- Holds a corkscrew's worm shut and open, from the back of a 3 mm slot.
- Datum: lever pivot; x to the butt, y to the back.
- Fixed by 2 mm pins at (70.7, 8.5) and (88, 5).
- The worm's square tang turns on (25, 0). Its top is 2.7 mm above the pivot shut and open, 3.4 mm between. Shut, it touches 1.9 mm noseward of the pivot and needs 0.15 N m. Pin play can take 0.35 mm of preload.
- Handle's back, to be flush: y = 11.5 at x = 19, 14.9 at 37, 16 at 45.
- An emblem is welded to the nose at (19.4, 12).
- The shut blade's edge lies above a line from (45.4, 14.8) to (87.8, 11.3); its kick rests 2.7 mm from the pin at (88, 5).
- Another spring fills the slot below y = 6.3 from x = 37 to 60.
- Strain under 0.5%; wet; 400 a year.

Stainless 420 at 47 HRC gives a spring that stands wine. It is laser cut from 3.2 mm strip, hardened, then ground: 3.0 mm behind x = 66, where it is held, and 2.9 mm ahead, where it must move.

The head is cut to lie 0.95 mm into the shut tang. After pin play about 0.6 mm remains, which I estimate at 100 N, or 0.19 N m on the worm. The tang's corner lifts the head 0.7 mm more. Where pin play takes nothing, the head is then bent 1.65 mm, or 275 N at the same rate.

The arm tapers with its bending moment, from 5.2 mm deep at x = 62 to 4.5 mm at x = 50. At the deeper section 275 × 37/13.1 = 780 MPa, or 0.39%. A level pad on the head lets the tang's flat end settle square.

The tail is rounded to 2.7 mm about its pin, to meet the blade's kick. The holes are 2.05 mm, so they still take their pins after hardening. Eight shallow scallops decorate the back.

The model, in CadQuery:

```python
"""Spring."""

from math import degrees, radians, tan
import cadquery as cq

SLOT = 3
SIDE_PLAY = 0.05  # each side of a tang, kept by a shim while its pin is peened
TANG_T = SLOT - 2 * SIDE_PLAY  # worm, blade and the springs' arms
BUTT = 111.3
WORM_PIVOT = (25, 0)
MIDDLE_PIN = (70.7, 8.5)
PIN_D = 2
HOLE_PLAY = 0.05  # the springs' holes still take their pins after hardening
TAIL_RIVET = (88, 5)
WORM_HEEL = 2.7
WORM_PRELOAD = 0.95
FRONT_ROOT = (66, 9.4)
SPRING_BACK = [((33, 14.35), 100), ((43.2, 15.9), 0.5), ((45, 13.7), 4)]  # corners and their radii, flush with the liners once fitted
SPRING_TOP, SPRING_UNDER = [((72, 11.8), 30)], [((71, 5.2), 15), ((62, 7.1), 30), ((34.5, 10.2), 5)]
PAD_Y, PAD_L = WORM_HEEL, 4.4  # the pad on the shut worm is level, so that the open one stands square to the handle
TAIL_R, TAIL_ANGLE = 2.7, -13  # the tail stops the shut blade
BEE_AT = (19.4, 12.05)
BEE_ANGLE = 11
BEE_PROUD = 0.4
FILE_FROM, FILE_STEP, FILE_COUNT, FILE_R, FILE_DEPTH = 23, 2.6, 8, 2, 0.6  # scallops along the back


def turned(point, angle):
    """A frame at a point, turned about Z."""
    return cq.Location(cq.Vector(*point), cq.Vector(0, 0, 1), angle)


SLACK = turned(FRONT_ROOT, degrees(WORM_PRELOAD / (FRONT_ROOT[0] - WORM_PIVOT[0]))) * turned(FRONT_ROOT, 0).inverse  # the front arm and its bee are drawn slack, lower than they sit
BEE_SIDE = SLACK * turned(BEE_AT, BEE_ANGLE)


def at(place, x, y):
    """The point x, y of a placed frame."""
    return (place * cq.Location(cq.Vector(x, y, 0))).toTuple()[0]


def rounded(corners):
    """A face from corners (point, radius)."""
    points = [cq.Vector(*point) for point, _ in corners]
    face = cq.Face.makeFromWires(cq.Wire.makePolygon(points, close=True))
    for point, (_, radius) in zip(points, corners):
        if radius:
            corner = min(face.Vertices(), key=lambda v: (v.Center() - point).Length)
            face = face.fillet2D(radius, [corner])
    return face


def spring_outline():
    """The back spring: its head bears on the worm's tang, it is held by the middle pin, and its tail is riveted."""
    nose_x = BEE_AT[0] + (BEE_AT[1] - PAD_Y) * tan(radians(BEE_ANGLE))  # where the nose meets the pad
    head = [
        (at(SLACK, WORM_PIVOT[0] + PAD_L, PAD_Y), 1),
        (at(SLACK, nose_x, PAD_Y), 0.5),
        (at(BEE_SIDE, 0, -BEE_PROUD), 0),
    ] + [(at(SLACK, *point), radius) for point, radius in SPRING_BACK]
    tail = turned(TAIL_RIVET, TAIL_ANGLE)
    end = [(at(tail, TAIL_R, side * TAIL_R), TAIL_R - 0.01) for side in (1, -1)]
    return rounded(head + SPRING_TOP + end + SPRING_UNDER)


def leaf(outline, root, holes):
    """A spring that fills the slot behind its root, and has play where it moves."""
    profile = outline.outerWire()
    arm = cq.Workplane("XY").add(profile).toPending().extrude(TANG_T / 2, both=True)
    behind = cq.Workplane("XY", origin=(root[0], 0, 0)).box(BUTT, BUTT, 2 * SLOT, centered=(False, True, True))
    seat = cq.Workplane("XY").add(profile).toPending().extrude(SLOT / 2, both=True).intersect(behind)
    pins = cq.Workplane("XY").pushPoints(holes).circle((PIN_D + HOLE_PLAY) / 2).extrude(SLOT, both=True)
    return arm.union(seat).cut(pins)


def file_marks(outline):
    """Centres of the scallops, left and right in turn."""
    marks = []
    for i in range(FILE_COUNT):
        x = FILE_FROM + i * FILE_STEP
        line = cq.Edge.makeLine(cq.Vector(x, 5, 0), cq.Vector(x, 30, 0))
        back = line.intersect(outline).BoundingBox().ymax
        marks.append((x, back + FILE_R - FILE_DEPTH, (-1) ** i * SLOT * 0.4))
    return marks


outline = spring_outline()
spring = leaf(outline, FRONT_ROOT, [MIDDLE_PIN, TAIL_RIVET])
for mark in file_marks(outline):
    spring = spring.cut(cq.Workplane("XY", origin=mark).sphere(FILE_R))

result = spring
```
